Visible front of a rack switch, ahead of a perforated steel wall. Datum: centre, front face, case underside (x, y, z, mm).

- Steel wall at y 12. M2.5 threads in side tabs, outer faces x ±218.75, at y 7.5, z 8 and 36. Wall holes at z 31: 2.8 at x ±78 for screws from behind, 4.2 at x 0 for centring.
- Case 442 wide, 43.7 high; ears flank it.
- Jacks 114.8 x 12.2 at x -127.2, -9.8, 107.6, z 16.5.
- Module cages 14.5 x 9.45 at x 176 and 192.25, from z 9.6; a 5 mm wide latch moves below each. Lamps 2.4 square above, z 23.3.
- Touch screen 23 square, 2 thick, on a 24.6 x 28 back, centre (-204.8, 22.3).
- Reset button at (206, 5.3), front y 10, pressed with a pin.
- Up to 17 l/s of air enters, also with units above and below.
- Flame-retardant; 20,000 yearly.

With this many windows and a visible face, I mould it in PC-ABS V0 and paint it. The wall is 2 mm with 0.5° of draft, and the front edges are rounded by 1.2 mm.

Air gets five slots of 74 x 1.4 mm along the top. The underside is raised 0.8 mm and has 15 notches, so air still enters over a unit below.

Two countersunk screws hold each end; slides in the mould form their holes. Over 442 mm the middle could bow, so two bosses take screws from behind, a 4 mm blade centres the part in the wall, and four ribs bear on the steel.

Each cage window has a notch 6.2 mm wide for the latch. Funnels lead the lamps into 2.7 mm windows. Two bars locate the screen's back behind a 23.2 mm opening. A tube with a 2 mm bore guides the reset pin and ends 0.7 mm before the button.

The part in FreeCAD (millimetres):

```python
"""Bezel."""

import math

import FreeCAD as App
import Part
from FreeCAD import Vector

WIDTH = 442
HEIGHT = 43.7
SIDES = (-1, 1)
T, R, PUNCH_R = 1, 0.8, 0.5  # sheet, inside bend radius, corners of windows
BEZEL_DEPTH = 12
BEZEL_LIFT = 0.8
BEZEL_EDGE = 1.2
BEZEL_WALL, DRAFT = 2, 0.5
BEZEL_SCREWS = [(7.5, 8), (7.5, 36)]  # y, z on both sides
BEZEL_CSK_D, BEZEL_HOLE = 5.5, 2.7  # for an ISO 7046 M2.5 head
BOSSES = [(-78, 31), (78, 31)]
BOSS_D = 4.4
BOSS_PILOT = 1.8
KEY_AT = (0, 31)
KEY = (4, 1.4)
STANDOFF_H = 8
SLOT, SLOT_Z, SLOT_PITCH = (74, 1.4), 40.5, 77.5
SLOT_XS = [7.4 + SLOT_PITCH * i for i in range(-2, 3)]
SCREEN, SCREEN_AT = 23, (-204.8, 22.3)
SCREEN_BODY, RIB = (24.6, 28, 3), (1.4, 17)  # behind the bezel
RESET_GUIDE = (4.4, 7.3)
BLOCK_PITCH = 117.4
BLOCK_XS = [-9.8 + BLOCK_PITCH * i for i in (-1, 0, 1)]
JACK_W = 114.8
JACK_H = 12.2
JACK_Z = 16.5
JACK_PLAY = 0.3
CAGE_XS = [176, 192.25]
CAGE_W = 14
CAGE_H = 8.95
FOIL = 0.25
BEZEL_CAGE_PLAY = 0.35
LATCH_NOTCH = (6.2, 1.8)
PIPE, PIPE_Z, RESET_AT, RESET_D = 2.4, 23.3, (206, 5.3), 2
INTAKE, INTAKE_XS = (20, 8), [25 * i for i in range(-8, 8) if i]  # air notches under the bezel
PCB = 1.6
MAIN_TOP = STANDOFF_H + PCB


def rounded(width, height, corner=0, y=0):
    """The outline of a rectangle parallel to XZ, centred on the y axis."""

    def at(px, pz):
        return Vector(px, y, pz)

    x, z = width / 2, height / 2
    if not corner:
        return Part.makePolygon([at(-x, -z), at(x, -z), at(x, z), at(-x, z), at(-x, -z)])
    a, b = x - corner, z - corner  # centres of the corners
    m = corner * math.sqrt(0.5)
    curves = [
        Part.LineSegment(at(-a, -z), at(a, -z)),
        Part.Arc(at(a, -z), at(a + m, -b - m), at(x, -b)),
        Part.LineSegment(at(x, -b), at(x, b)),
        Part.Arc(at(x, b), at(a + m, b + m), at(a, z)),
        Part.LineSegment(at(a, z), at(-a, z)),
        Part.Arc(at(-a, z), at(-a - m, b + m), at(-x, b)),
        Part.LineSegment(at(-x, b), at(-x, -b)),
        Part.Arc(at(-x, -b), at(-a - m, -b - m), at(-a, -z)),
    ]
    return Part.Wire([curve.toShape() for curve in curves])


def drafted(width, height, corner, depth, draft=DRAFT):
    """A block on XZ that narrows toward y = depth."""
    slim = abs(depth) * math.tan(math.radians(draft))
    base = rounded(width, height, corner)
    end = rounded(
        width - 2 * slim, height - 2 * slim, corner - slim if corner else 0, depth
    )
    return Part.makeLoft([base, end], True)


def drafted_tube(diameter, bore, length):
    """A tube from XZ toward +y, with draft inside and outside."""
    slim = length * math.tan(math.radians(DRAFT))
    origin, axis = Vector(0, 0, 0), Vector(0, 1, 0)
    outer = Part.makeCone(diameter / 2, diameter / 2 - slim, length, origin, axis)
    return outer.cut(Part.makeCone(bore / 2, bore / 2 + slim, length, origin, axis))


def put(y, points, part):
    """Copies of a part at points (x, z) of the plane at y."""
    return [part.translated(Vector(x, y, z)) for x, z in points]


def bezel_form(inset=0):
    """The outside of the bezel, or the room that lies so far inside it."""
    depth = BEZEL_DEPTH - inset
    form = drafted(
        WIDTH - 2 * inset,
        HEIGHT - BEZEL_LIFT - 2 * inset,
        0.8 if inset else T + R,
        -depth,
    )
    front = [e for e in form.Edges if abs(e.CenterOfMass.y + depth) < 0.001]
    form = form.makeFillet(0.3 if inset else BEZEL_EDGE, front)
    return form.translated(Vector(0, BEZEL_DEPTH, (HEIGHT + BEZEL_LIFT) / 2))


bezel = bezel_form().cut(bezel_form(BEZEL_WALL))

# ribs that bear on the steel wall
rib = drafted(*RIB, 0, BEZEL_DEPTH - BEZEL_WALL)
bezel = bezel.fuse(
    put(BEZEL_WALL, [(x + SLOT_PITCH / 2, HEIGHT - 1 - RIB[1] / 2) for x in SLOT_XS[:-1]], rib)
)

# screw bosses
boss = drafted_tube(BOSS_D, BOSS_PILOT, BEZEL_DEPTH - BEZEL_WALL)
bezel = bezel.fuse(put(BEZEL_WALL, BOSSES, boss))

# centring blade
blade_l = BEZEL_DEPTH - BEZEL_WALL + 3
blade = drafted(*KEY, 0, blade_l)
tip = [
    e
    for e in blade.Edges
    if abs(e.CenterOfMass.y - blade_l) < 0.001 and abs(e.CenterOfMass.x) > 1
]
blade = blade.makeChamfer(1, tip)
bezel = bezel.fuse(put(BEZEL_WALL, [KEY_AT], blade))

# tube that guides a pin to the reset button, on a web that ends within its wall
guide = drafted_tube(RESET_GUIDE[0], RESET_D, RESET_GUIDE[1])
web_h = RESET_AT[1] - BEZEL_WALL - 1.5
web = drafted(2.4, web_h, 0, RESET_GUIDE[1])
bezel = bezel.fuse(put(BEZEL_WALL, [RESET_AT], guide))
bezel = bezel.fuse(put(BEZEL_WALL, [(RESET_AT[0], BEZEL_WALL + web_h / 2)], web))

# frame that locates the screen
frame = Part.Face(rounded(SCREEN_BODY[0] - 10, SCREEN_BODY[1] + 2.8)).extrude(Vector(0, 2.5, 0))
frame = frame.cut(
    Part.Face(rounded(SCREEN_BODY[0], SCREEN_BODY[1] + 0.4)).extrude(Vector(0, 2.5, 0))
)
bezel = bezel.fuse(put(BEZEL_WALL, [SCREEN_AT], frame))
bezel = bezel.removeSplitter()

# windows
cage_bottom = MAIN_TOP - BEZEL_CAGE_PLAY
cage_w = CAGE_W + 2 * (FOIL + BEZEL_CAGE_PLAY)
cage_h = CAGE_H + 2 * (FOIL + BEZEL_CAGE_PLAY)
slot_x, slot_r = (SLOT[0] - SLOT[1]) / 2, SLOT[1] / 2
slot = Part.Wire([
    Part.LineSegment(Vector(-slot_x, 0, -slot_r), Vector(slot_x, 0, -slot_r)).toShape(),
    Part.Arc(
        Vector(slot_x, 0, -slot_r), Vector(slot_x + slot_r, 0, 0), Vector(slot_x, 0, slot_r)
    ).toShape(),
    Part.LineSegment(Vector(slot_x, 0, slot_r), Vector(-slot_x, 0, slot_r)).toShape(),
    Part.Arc(
        Vector(-slot_x, 0, slot_r), Vector(-slot_x - slot_r, 0, 0), Vector(-slot_x, 0, -slot_r)
    ).toShape(),
])
windows = [
    (
        [(x, JACK_Z) for x in BLOCK_XS],
        rounded(JACK_W + 2 * JACK_PLAY, JACK_H + 2 * JACK_PLAY, PUNCH_R),
    ),
    ([(x, cage_bottom + cage_h / 2) for x in CAGE_XS], rounded(cage_w, cage_h, PUNCH_R)),
    ([(x, cage_bottom) for x in CAGE_XS], rounded(LATCH_NOTCH[0], 2 * LATCH_NOTCH[1], PUNCH_R)),
    ([SCREEN_AT], rounded(SCREEN + 0.2, SCREEN + 0.2, 2.1)),
    ([(x, PIPE_Z) for x in CAGE_XS], rounded(PIPE + 0.3, PIPE + 0.3, 0.7)),
    ([(x, SLOT_Z) for x in SLOT_XS], slot),
]
for points, window in windows:
    punch = Part.Face(window).extrude(Vector(0, -BEZEL_WALL, 0))
    bezel = bezel.cut(put(BEZEL_WALL, points, punch))
reset = Part.makeCylinder(RESET_D / 2, BEZEL_WALL, Vector(0, 0, 0), Vector(0, -1, 0))
bezel = bezel.cut(put(BEZEL_WALL, [RESET_AT], reset))

# funnels that lead the light pipes in
funnel = drafted(PIPE + 2.3, PIPE + 2.3, 1.7, -1.4, draft=40)
bezel = bezel.cut(put(BEZEL_WALL, [(x, PIPE_Z) for x in CAGE_XS], funnel))

# air notches
wide = INTAKE[0] / 2
narrow = wide - INTAKE[1] / math.tan(math.radians(88))
notch = Part.Face(
    Part.makePolygon([
        Vector(-narrow, BEZEL_DEPTH - INTAKE[1], 0),
        Vector(narrow, BEZEL_DEPTH - INTAKE[1], 0),
        Vector(wide, BEZEL_DEPTH, 0),
        Vector(-wide, BEZEL_DEPTH, 0),
        Vector(-narrow, BEZEL_DEPTH - INTAKE[1], 0),
    ])
).extrude(Vector(0, 0, BEZEL_LIFT + BEZEL_WALL + 0.5))
bezel = bezel.cut(put(0, [(x, 0) for x in INTAKE_XS], notch))

# countersunk screw holes, from outside on both sides
for side in SIDES:
    inward = Vector(-side, 0, 0)
    for y, z in BEZEL_SCREWS:
        at = Vector(side * WIDTH / 2, y, z)
        hole = Part.makeCylinder(BEZEL_HOLE / 2, BEZEL_WALL + 0.1, at, inward)
        sink = Part.makeCone(BEZEL_CSK_D / 2, 0, BEZEL_CSK_D / 2, at, inward)
        bezel = bezel.cut(hole).cut(sink)

result = bezel.removeSplitter()
Part.show(result)
```
